Design the front cover of a waitress-shaped robot's skirt, between its base and its waist. Heights are from the floor; y = 0 is the plane where it meets the back cover. Tabs bonded inside both covers, on both sides, reach behind the other's edge and keep the two in line: yours at 270 and 480, the back one's at 370 and 580.

At that plane the common outline is 240 mm to each side at height 200, 202 at 400, 156 at 620, 124 at 765 and 100 from 858 up. Below, a base piece meets your part at 200, where the outline reaches 219 ahead; a lip on it rises inside to 220 for joining. Above, the torso begins at 873, reaching 75 ahead. Two M4 threads wait in a ring at height 862, 38 to each side of the middle.

A sensor cup of 24 mm looks straight ahead through the cover at height 510, on the centre line. Two leads with plugs enter at 838 through a grommet for an 18 mm hole.

The cover comes off for service while the torso stays. Its height is set at the floor end, so expect a few millimetres of scatter at the waist. It carries only knocks. Yearly need: 200.

A large, light, curved cover at 200 a year suits vacuum forming: one cheap tool and ABS sheet thick enough to leave a 3 mm wall, then trimming, drilling and paint.

The shape draws straight forward. Its sides lean in from the joint plane by 1.5 degrees, so it releases from the tool although it narrows from 480 mm at the bottom to 200 at the waist. The bottom edge at 200 laps over the base piece's lip and is bonded there, so the two come off together.

The top stops at 870.4, which leaves 2.6 mm under the torso. The two waist holes are 9 mm for M4 screws. Under wide washers the edge can float 2.5 mm each way, and that takes up the scatter in height. The rear edges stand back 0.6 mm from the joint plane, so the covers don't rub.

The sensor's hole is 24.4 mm and runs level, not square to the sloping skin, because the cup looks straight ahead.

The model, in FreeCAD:

```python
"""Skirt front."""

import math
import FreeCAD as App
import Part
from FreeCAD import Vector

WALL, DRAFT = 3, 1.5  # the draft in degrees
TRIM = 0.09  # each trimmed edge stands back so much further, cemented or not
SEAM, WAIST_GAP = 0.5, 2.5  # the skirt's halves are screwed on; each stands back so far from the joint plane and from the torso
BAND_Z = 200
WAIST_Z = 873
SKIRT = [(18, 253, 229, 221, 3.1, 3), (30, 257, 233, 225, 3.1, 3), (55, 260, 236, 228, 3.1, 3), (90, 260, 236, 228, 3.1, 3),
         (140, 251, 229, 222, 3.1, 3), (200, 240, 219, 214, 3.1, 2.9), (400, 202, 184, 186, 3.1, 2.7), (620, 156, 139, 146, 2.8, 2.5),
         (765, 124, 106, 115, 2.5, 2.4), (826, 106, 84, 91, 2.3, 2.3), (858, 100, 75, 80, 2.3, 2.3), (888, 100, 75, 80, 2.3, 2.3)]
LEAD_GROMMET_AT, LEAD_GROMMET_HOLE = (0, 838), 18  # takes the two leads and passes their plugs
WAIST_SCREW_Z = 862
WAIST_SCREW_TURNS = (68, 112)  # degrees round from the joint plane on +x
WAIST_HOLE = 9
HIGH_SONAR = (0, 510)
SEAT_HOLE = 24.4


def flowing(rows, sizes):
    """A smooth run through the rows that never overshoots them: the row at any share of its length, which the first sizes measure."""
    steps = [math.dist(a[:sizes], b[:sizes]) for a, b in zip(rows, rows[1:])]
    rates = [[(v - u) / h for u, v in zip(a, b)] for a, b, h in zip(rows, rows[1:], steps)]
    between = [[2 * p * q / (p + q) if p * q > 0 else 0 for p, q in zip(a, b)] for a, b in zip(rates, rates[1:])]
    slopes = [rates[0], *between, rates[-1]]
    marks = [sum(steps[:k]) for k in range(len(rows))]

    def row(share):
        at = share * marks[-1]
        k = min(max(sum(mark <= at for mark in marks) - 1, 0), len(steps) - 1)
        t, h = (at - marks[k]) / steps[k], steps[k]
        return [(1 + 2 * t) * (1 - t) ** 2 * a + t * (1 - t) ** 2 * h * p + t * t * (3 - 2 * t) * b + t * t * (t - 1) * h * q
                for a, b, p, q in zip(rows[k], rows[k + 1], slopes[k], slopes[k + 1])]

    return row


def solve(rising, value):
    """The share between 0 and 1 at which a rising function has that value."""
    low, high = 0, 1
    for _ in range(40):
        middle = (low + high) / 2
        low, high = (middle, high) if rising(middle) < value else (low, middle)
    return low


def oval(turn, half, depth, fullness, steep):
    """A point of a half section, across and along the draw. It leans in from the seam by the draft, and runs straight on behind the seam."""
    c, s = math.cos(turn), math.sin(turn)
    lean = min(math.tan(math.radians(DRAFT)) * steep * depth, half / 4)
    if s < 0:
        return math.copysign(half - lean * s, c), depth * s
    r = (abs(c) ** fullness + s ** fullness) ** (-1 / fullness)
    return (half - lean * r * s) * r * c, depth * r * s


skirt_row = flowing(SKIRT, 2)


def skin(share, turn):
    """The front of the skirt: the point at a share of its length and a turn from the seam."""
    z, half, ahead, _, full_ahead, _ = skirt_row(share)
    under, over = skirt_row(share - 0.02), skirt_row(share + 0.02)
    steep = min(math.hypot(1, (over[1] - under[1]) / (over[0] - under[0])), 4)
    x, y = oval(turn, half, ahead, full_ahead, steep)
    return Vector(x, -y, z)


def outward(share, turn):
    step = 0.001
    normal = (skin(share, turn + step) - skin(share, turn - step)).cross(skin(share + step, turn) - skin(share - step, turn))
    normal.normalize()
    return normal * -1.0


def cross_section(share, inset):
    """The outline of the half shell at that share of its length, set in square to the skin. The first and the last stay flat."""
    spots = []
    for turn in (k * math.pi / 24 for k in range(-1, 26)):
        spot = skin(share, turn)
        if inset:
            normal = outward(share, turn)
            if share in (0, 1):
                normal = Vector(normal.x, normal.y, 0) * (1 / (1 - normal.z ** 2))
            spot = spot - normal * inset
        spots.append(spot)
    curve = Part.BSplineCurve()
    curve.interpolate(Points=spots, Parameters=[float(k) for k in range(len(spots))])
    return Part.Wire([curve.toShape(), Part.LineSegment(spots[-1], spots[0]).toShape()])


def half_body(inset=0):
    """The solid under the half shell; with an inset, the room that far inside it. Only a cubic loft is free of ripples."""
    for steps in range(60, 120):
        body = Part.makeLoft([cross_section(k / steps, inset) for k in range(steps + 1)], True, False, False, 8)
        surfaces = [face.Surface for face in body.Faces]
        if all(s.VDegree <= 3 for s in surfaces if isinstance(s, Part.BSplineSurface)):
            return body


def round_shell(z, degrees):
    """The point on the shell at that height, so many degrees from the seam on +x, and the direction outward."""
    share, turn = solve(lambda s: skin(s, 0).z, z), math.radians(degrees)
    return skin(share, turn), outward(share, turn)


def on_shell(x, z):
    """The point on the shell at x and z, and the direction outward."""
    share = solve(lambda s: skin(s, 0).z, z)
    return round_shell(z, 180 * solve(lambda t: -skin(share, math.pi * t).x, -x))


def through_wall(d, seat):
    at, direction = seat
    return Part.makeCylinder(d / 2, 8 * WALL, at - direction * (4 * WALL), direction)


SONAR_SEAT = (on_shell(*HIGH_SONAR)[0], Vector(0, -1, 0))
LEAD_GROMMET_SEAT = on_shell(*LEAD_GROMMET_AT)
WAIST_SCREW_SEATS = [round_shell(WAIST_SCREW_Z, turn) for turn in WAIST_SCREW_TURNS]

SKIRT_TOP = WAIST_Z - WAIST_GAP

trim = Part.makeBox(600, 400, SKIRT_TOP - BAND_Z - 2 * TRIM, Vector(-300, -400 - SEAM - TRIM, BAND_Z + TRIM))
skirt = half_body().common(trim).cut(half_body(WALL))
skirt = skirt.cut(through_wall(SEAT_HOLE, SONAR_SEAT))
for seat in WAIST_SCREW_SEATS:
    skirt = skirt.cut(through_wall(WAIST_HOLE, seat))
skirt = skirt.cut(through_wall(LEAD_GROMMET_HOLE, LEAD_GROMMET_SEAT))

result = skirt
Part.show(result)
```
